A robot base with four feet is bolted to a welded pedestal whose top is not machined flat. Something between each foot and the pedestal has to level them.

- All four feet must lie in one plane within 0.1 mm. The nominal gap is 2 mm.
- Positions are from the robot's upright axis, along the foot's centre line. The foot's underside runs from 306 to 452 mm out and is about 104 mm wide at its outer end.
- Two M20 screws pass at 400 mm out, 28 mm to either side of the line.
- Two of the feet also have a 20 mm pin, at 355 mm on the line. One shape should suit all four.
- It must go in or out from outside, with screws and pin in place and the foot barely lifted.
- Up to 60 kN per foot from the arm, besides the screws' clamping.
- Water and oil reach the gap.
- 600 a year.

Fitting from outside with the screws standing means open slots, not holes. Three slots, each 22 mm wide, run in from the edge that faces the robot's axis. Two end round the screws and the shorter middle one round the pin. On feet without a pin the middle slot simply stays empty.

The plate reaches from 320 to 448 mm out and is 100 mm wide, close to the foot's own width. After the slots about 7900 mm² is left, not counting the tongue, so 60 kN presses with about 8 MPa. The screws press far harder: two M20 of class 12.9, fully tightened, clamp with about 220 kN each. Together that makes 500 kN, or about 63 MPa on average, against the 205 MPa or so at which 304 yields. The strips between the slots are 6 mm wide, which is enough for a part that is only squeezed.

It is laser cut from 2 mm stainless steel 304, because rust in the gap would lift the foot again. The same outline cut from thinner sheet gives the leaves that bring each pack to its height. Corners are rounded by 6 mm for the fitter's hands.

The shim must also come out again, and the plate's outer edge ends 4 mm in under the foot, which leaves nothing to pull it by. So the plate and its leaves have a tongue 30 mm wide in the middle of that edge, reaching out to 475 mm, 23 mm past the foot.

CAD program (build123d, mm):

```python
"""Foot shim. Its slots pass the foot's screws and pin, so that it slides in from outside, and a tongue pulls it out again."""

import math
from build123d import *

FOOT_SHIM, FOOT_SHIM_PLAN = 2, (320, 448, -50, 50, 6)
SHIM_TONGUE = (438, 475, -15, 15, 6)  # it starts inside the plate and ends 23 past the foot
FOOT_BOLT_R = 400
FOOT_BOLT_Y = 28
FOOT_PIN_R = 355
CLEARANCE = {3: 3.2, 4: 4.5, 5: 5.5, 6: 6.6, 8: 9, 10: 11, 12: 13.5, 16: 17.5, 20: 22}
CUT = Mode.SUBTRACT


def polar(r, angle):
    return r * math.cos(math.radians(angle)), r * math.sin(math.radians(angle))


def outline(points):
    """A face in XY through corners (x, y) or (x, y, corner radius)."""
    spots, edges, ends = [Vector(*p[:2]) for p in points], [], []
    for k, p in enumerate(points):
        here = spots[k]
        back, ahead = (spots[k - 1] - here).normalized(), (spots[(k + 1) % len(spots)] - here).normalized()
        if len(p) < 3 or not p[2]:
            ends.append((here, None, here))
            continue
        half = math.acos(back.dot(ahead)) / 2
        leg = p[2] / math.tan(half)
        ends.append((here + back * leg, here + (back + ahead).normalized() * (p[2] / math.sin(half) - p[2]), here + ahead * leg))
    for (start, middle, end), following in zip(ends, ends[1:] + ends[:1]):
        if middle is not None:
            edges.append(Edge.make_three_point_arc(start, middle, end))
        if (following[0] - end).length > 1e-6:
            edges.append(Edge.make_line(end, following[0]))
    return Face(Wire(edges))


def box(x0, x1, y0, y1, r=0.0):
    return [(x0, y0, r), (x1, y0, r), (x1, y1, r), (x0, y1, r)]


def belt(circles):
    """The face inside a band that runs counter-clockwise round circles (x, y, r)."""
    runs = []
    for (x0, y0, r0), (x1, y1, r1) in zip(circles, circles[1:] + circles[:1]):
        runs.append(math.degrees(math.atan2(y1 - y0, x1 - x0) - math.acos((r0 - r1) / math.hypot(x1 - x0, y1 - y0))))
    rim = lambda c, a: Vector(c[0], c[1]) + Vector(*polar(c[2], a))
    edges = []
    for k, c in enumerate(circles):
        a, b = runs[k - 1], runs[k]
        edges += [Edge.make_three_point_arc(rim(c, a), rim(c, a + (b - a) % 360 / 2), rim(c, b)), Edge.make_line(rim(c, b), rim(circles[(k + 1) % len(circles)], b))]
    return Face(Wire(edges))


def pad(plane, sketch, start, end, edge=0.0, mode=Mode.ADD):
    """Extrudes a sketch between two heights over a plane, with both rims rounded."""
    face = plane.offset(start) * (sketch if isinstance(sketch, Face) else outline(sketch))
    with BuildPart(mode=Mode.PRIVATE) as feature:
        extrude(face, end - start, dir=plane.z_dir)
        if edge:
            fillet([e for f in feature.faces().filter_by(plane) for e in f.edges()], edge)
    add(feature.part, mode=mode)


with BuildPart() as shim:
    pad(Plane.XY, box(*FOOT_SHIM_PLAN), 0, FOOT_SHIM)
    pad(Plane.XY, box(*SHIM_TONGUE), 0, FOOT_SHIM)
    for x, y in ((FOOT_BOLT_R, FOOT_BOLT_Y), (FOOT_PIN_R, 0), (FOOT_BOLT_R, -FOOT_BOLT_Y)):
        pad(Plane.XY, belt([(0, y, CLEARANCE[20] / 2), (x, y, CLEARANCE[20] / 2)]), 0, FOOT_SHIM, mode=CUT)

result = shim.part
```
